A mecanum wheel, 152 mm across and 52 mm wide, holds fifteen free rollers between two identical side plates that face each other. Your job is that plate. Take the wheel's centre as datum.

The rollers are 19 mm in diameter and 47 mm long. Their middles lie on a 66.5 mm radius in the mid-plane, and their axes cross the wheel's axis at 45 degrees in the sense of a right-hand thread. Each turns on a 5 mm hollow axle that ends 24.7 mm either side of its middle; an M3 screw runs through it.

A central spacer touches the plates 24 mm from the mid-plane and centres them on a 28 mm nose. Six M5 bolts pass on a 47.5 mm circle, the first at 30 degrees from a roller.

One roller at a time may carry 100 N, with 57 N of traction along the rim and 57 N of side thrust. The floor is hard and dry. Forty plates a year.

Each roller end needs a face square to an axis at 45 degrees. Bending a tab by 45 degrees gives that directly, so the plate is laser-cut from 2 mm 5052 aluminium, a grade that bends well, and its fifteen tabs are formed afterwards. The inside bend radius is 2 mm.

A tab is 15.5 mm wide at its root and narrows to a 4.5 mm radius round a 3.2 mm hole. The hole fits the screw, not the axle, so the screw can clamp the tab against the axle's end. The axle then braces the tab. The bend at its root still needs an endurance test.

A 3 mm slit beside each root frees the bend from the disc. The tabs' tips reach about 73.5 mm radius, which leaves 2.5 mm to the floor.

The centre hole is 28.2 mm and the bolt holes 5.5 mm. That play lets the roller axles line up the two plates before the bolts are tightened.

The part in CadQuery (millimetres):

```python
"""Right hand wheel plate."""

import math
import cadquery as cq

WHEEL_R = 76
WHEEL_W = 52
ROLLERS = 15
ROLLER_ANGLE = 45
ROLLER_D = 19
ROLLER_L = 47
ROLLER_CIRCLE = WHEEL_R - ROLLER_D / 2
BUSH_FLANGE_T = 1
ROLLER_PLAY = 0.4  # set by the axle's length alone
TAB_FACE = (ROLLER_L + ROLLER_PLAY) / 2 + BUSH_FLANGE_T  # from the roller's middle to a tab
THIN, THICK = 2, 3  # the plate is THIN, and bent at a radius of its thickness; THICK only sets how far the slit's inner side runs past the start of the bend
TAB_HOLE = 3.2
TAB_R = 4.5
TAB_ROOT = 55.5
TAB_SLIT = 3  # with the tabs braced by the axle, its root bears 96 MPa in the laden vehicle with 36 N each of traction and side thrust; under 100 N with 57 N each it bears more
TAB_RELIEF = 0.5
TOOTH_TIP = ROLLER_CIRCLE + TAB_R
TOOTH_BACK = 5
TOOTH_ROUND = 1.5
PLATE_IN = WHEEL_W / 2 - THIN
TAB_START = (TAB_FACE - THIN) / math.sin(math.radians(ROLLER_ANGLE)) - (PLATE_IN - THIN)  # where the bend leaves the plate
TAB_REACH = (PLATE_IN - THIN - TAB_START) * math.sin(math.radians(ROLLER_ANGLE))  # from the bend to the axle hole
WHEEL_BOLTS = 6
WHEEL_BOLT_PCD = 47.5
WHEEL_BOLT_PHASE = 30
WHEEL_HOLE_PCD, WHEEL_HOLE_D = 95, 4
SPACER_NOSE_D = 28
SPACER_NOSE_PLAY = 0.2
CLEAR = {3: 3.4, 4: 4.5, 5: 5.5, 6: 6.6}  # ISO 273 clearance holes


def polar(radius, degrees):
    return radius * math.cos(math.radians(degrees)), radius * math.sin(math.radians(degrees))


def turned(point, degrees):
    x, y = point
    c, s = polar(1, degrees)
    return x * c - y * s, x * s + y * c


def tab_leaf(start):
    """One tab from the end of its bend on, which lies at y = start, before it is bent."""
    eye, inward = (ROLLER_CIRCLE, start + TAB_REACH), ROLLER_CIRCLE - TAB_ROOT
    flank = math.degrees(math.atan2(TAB_REACH, inward) + math.asin(TAB_R / math.hypot(TAB_REACH, inward)))

    def on_tip(degrees):
        dx, dy = polar(TAB_R, degrees)
        return eye[0] + dx, eye[1] + dy

    return (
        cq.Workplane("XY", origin=(0, 0, PLATE_IN))
        .moveTo(TAB_ROOT, start)
        .lineTo(TOOTH_TIP, start)
        .lineTo(*on_tip(0))
        .threePointArc(on_tip((90 + flank) / 2), on_tip(90 + flank))
        .close()
        .moveTo(*eye)
        .circle(TAB_HOLE / 2)
        .extrude(THIN)
    )


def star_plate():
    """The flat part of a wheel plate: fifteen teeth, each ending at the bend of its tab."""
    pitch, slit_end, heel = 360 / ROLLERS, TAB_START - TAB_RELIEF, TAB_ROOT - TAB_SLIT
    star = cq.Workplane("XY", origin=(0, 0, PLATE_IN)).moveTo(*turned((heel, TAB_START + THICK), -pitch))
    for k in range(ROLLERS):
        at = lambda x, y: turned((x, y), k * pitch)
        star = (
            star.lineTo(*at(TOOTH_TIP, TOOTH_BACK))
            .lineTo(*at(TOOTH_TIP, TAB_START))
            .lineTo(*at(TAB_ROOT, TAB_START))
            .lineTo(*at(TAB_ROOT, slit_end))
            .threePointArc(at(TAB_ROOT - TAB_SLIT / 2, slit_end - TAB_SLIT / 2), at(heel, slit_end))
            .lineTo(*at(heel, TAB_START + THICK))
        )
    corner = math.hypot(TOOTH_TIP, TOOTH_BACK)
    return (
        star.close()
        .moveTo(0, 0)
        .circle((SPACER_NOSE_D + SPACER_NOSE_PLAY) / 2)
        .polarArray(WHEEL_BOLT_PCD / 2, WHEEL_BOLT_PHASE, 360, WHEEL_BOLTS)
        .circle(CLEAR[5] / 2)
        .polarArray(WHEEL_HOLE_PCD / 2, 0, 360, WHEEL_BOLTS)
        .circle(WHEEL_HOLE_D / 2)
        .extrude(THIN)
        .edges("|Z")
        .filter(lambda e: abs(math.hypot(e.Center().x, e.Center().y) - corner) < 0.01)
        .fillet(TOOTH_ROUND)
    )


def make_right_hand_plate():
    bend_z = PLATE_IN - THIN
    bend = (
        cq.Workplane("XZ", origin=(0, TAB_START, 0))
        .moveTo(TAB_ROOT, PLATE_IN)
        .lineTo(TOOTH_TIP, PLATE_IN)
        .lineTo(TOOTH_TIP, PLATE_IN + THIN)
        .lineTo(TAB_ROOT, PLATE_IN + THIN)
        .close()
        .revolve(ROLLER_ANGLE, (0, bend_z), (-1, bend_z))
    )
    leaf = tab_leaf(TAB_START).rotate((0, TAB_START, bend_z), (-1, TAB_START, bend_z), ROLLER_ANGLE)
    tab = bend.union(leaf)
    plate = star_plate()
    for k in range(ROLLERS):
        plate = plate.union(tab.rotate((0, 0, 0), (0, 0, 1), k * 360 / ROLLERS))
    return plate


result = make_right_hand_plate()
```
